A small indoor cart carries a loaded cabinet on two long members. This is the right one; 20 a year are needed. Distances run forward from the rear axle and down from the floor pan, which lies on the member.

- Rear axle: 16 mm, crosswise, 20 down. It is one support.
- Front axle beam: 30 wide, on top at 600. It is the other.
- Cabinet posts: 20 square, on top at 70 and 370, each bringing 175 N.
- Bumper tubes: 10 wide, on top at -140 and 750. A bump brings 800 N lengthwise, 10 above the top face.
- Floor pan: M6 bolts from below at 30 and 480.
- Gearbox stay: M5 bolt crosswise at 105, 20 down, in a 10 mm spacer tube from the right.
- Bolts must not crush the member.
- Indoors, wiped wet.

The member is a beam on two supports 600 mm apart. The front one carries 128 N, so the moment under the post at 370 is 128 × 230 = 29 N m. A steel box tube 20 wide and 30 high with 1.2 mm walls has a section modulus of 944 mm³, its round corners ignored, which gives 31 MPa. The bump adds 800 N × 25 mm = 20 N m, or 21 MPa, and 7 MPa of thrust. S235 takes that easily, and it welds to beam, posts and tubes.

The rail is sawn to 900 mm, so that it ends flush with both bumper tubes, and drilled in a jig.

Thin walls would cave in under a bolt through both. So each bolt clamps one wall only. At the floor pan's bolts the lower wall has 13 mm holes that let the heads pass to the upper wall. At the stay the outer wall has a 10.2 mm hole, and the spacer bears on the inner wall. The axle passes 16.3 mm holes. The frame is coated after welding.

The model, in FreeCAD:

```python
"""Right chassis rail. y runs forward from the rear axle, x to the right and z up; the origin is at the middle of the tube's section, 15 below the floor pan."""

import FreeCAD as App
import Part
from FreeCAD import Vector

PLAY = 0.3
CLEAR = {2.9: 3.2, 3: 3.4, 3.5: 3.9, 4: 4.2, 4.2: 4.6, 5: 5.5, 6: 6.6}
WHEEL_D = 240
AXLE_Z = WHEEL_D / 2
REAR_AXLE_D = 16
RAIL_W = 20
RAIL_H = 30
RAIL_Z = 110
RAIL_REAR, RAIL_FRONT, RAIL_WALL = -145, 755, 1.2
ACCESS_D = 13
TUB_BOLT_YS = (30, 480)
STAY_Y = 105
STAY_D = 10


def rounded_bar(width, height, start, end, radius):
    bar = Part.makeBox(width, end - start, height, Vector(-width / 2, start, -height / 2))
    return bar.makeFillet(radius, [e for e in bar.Edges if e.BoundBox.YLength > 1])


def box_tube(width, height, start, end, wall):
    outer = rounded_bar(width, height, start, end, 2 * wall)
    inner = rounded_bar(width - 2 * wall, height - 2 * wall, start - 1, end + 1, wall)
    return outer.cut(inner)


side = 1

rail = box_tube(RAIL_W, RAIL_H, RAIL_REAR, RAIL_FRONT, RAIL_WALL)
for y in TUB_BOLT_YS:
    rail = rail.cut(Part.makeCylinder(CLEAR[6] / 2, 2 * RAIL_H, Vector(0, y, -RAIL_H)))
    rail = rail.cut(Part.makeCylinder(ACCESS_D / 2, RAIL_H, Vector(0, y, -RAIL_H)))
for d, y, start in ((REAR_AXLE_D + PLAY, 0, -RAIL_W), (CLEAR[5], STAY_Y, -RAIL_W), (STAY_D + 0.2, STAY_Y, 0)):
    base = Vector(side * start, y, AXLE_Z - RAIL_Z - RAIL_H / 2)
    rail = rail.cut(Part.makeCylinder(d / 2, RAIL_W - start, base, Vector(side, 0, 0)))

result = rail.removeSplitter()
Part.show(result)
```
